The head of a desk-size ship's telegraph is a short drum lying on its side. This part is its shell, seen between two end caps. Sizes are from the drum's axis and the middle of its length.

- Caps: one at each end, with a spigot 40.94 mm across and 3 mm long. Their shoulders stand 21 mm apart and are flat out to 46 mm diameter. They are bonded in and must put no stress into the shell.
- Column: comes from below. Its neck is 12 mm across and ends flat 21.3 mm from the axis; a peg of 7.9 mm goes 3 mm further in.
- The column joint is soft soldered and sees 1.65 N m when a handle is knocked.
- Steam-age look, polished, indoors.
- 1,500 a year.

A plain ring this size is best cut from stock tube. Brass C260 comes as 1¾ inch tube, 44.45 mm, which stays inside the caps' flat shoulders. I bore it through to 41 mm, which gives the spigots 0.06 mm of play for the bond and leaves a wall of 1.7 mm. Small chamfers in the bore lead the caps in.

The wall is thick enough to sink the neck into. A flat-floored socket, 12.1 mm across, goes down to 21.3 mm from the axis, so the neck's end seats all round on a curved shell. An 8 mm hole takes the peg. Both leave 0.1 mm on the diameter for solder.

The floor is only 0.8 mm thick at its thinnest, but the socket is hardly wider than the neck, so the neck backs it. The shoulder ring has a section modulus of 136 mm³, so the solder sees about 12 MPa.

CAD program (OpenSCAD, mm):

```openscad
// Drum, standing on end: its axis is Z, and the column comes from -Y.

$fn = 192;

NECK_D = 12;
PEG_D = 8;
SOLDER_GAP = 0.1;  // on the diameter
DRUM_D = 44.45;  // 1 3/4 in tube, its diameter
DRUM_L = 21;
DRUM_BORE = 41;
DRUM_LEAD = 0.3;
SEAT_R = 21.3;  // floor of the socket that the neck is soldered into

eps = 0.01;

module tube() {
    rotate_extrude()
        polygon([
            [DRUM_BORE / 2 + DRUM_LEAD, -DRUM_L / 2],
            [DRUM_D / 2, -DRUM_L / 2],
            [DRUM_D / 2, DRUM_L / 2],
            [DRUM_BORE / 2 + DRUM_LEAD, DRUM_L / 2],
            [DRUM_BORE / 2, DRUM_L / 2 - DRUM_LEAD],
            [DRUM_BORE / 2, -DRUM_L / 2 + DRUM_LEAD]
        ]);
}

module drum() {
    difference() {
        tube();
        rotate([90, 0, 0]) {
            cylinder(d = PEG_D, h = DRUM_D / 2 + eps);
            translate([0, 0, SEAT_R])
                cylinder(d = NECK_D + SOLDER_GAP, h = DRUM_D / 2 - SEAT_R + eps);
        }
    }
}

drum();
```
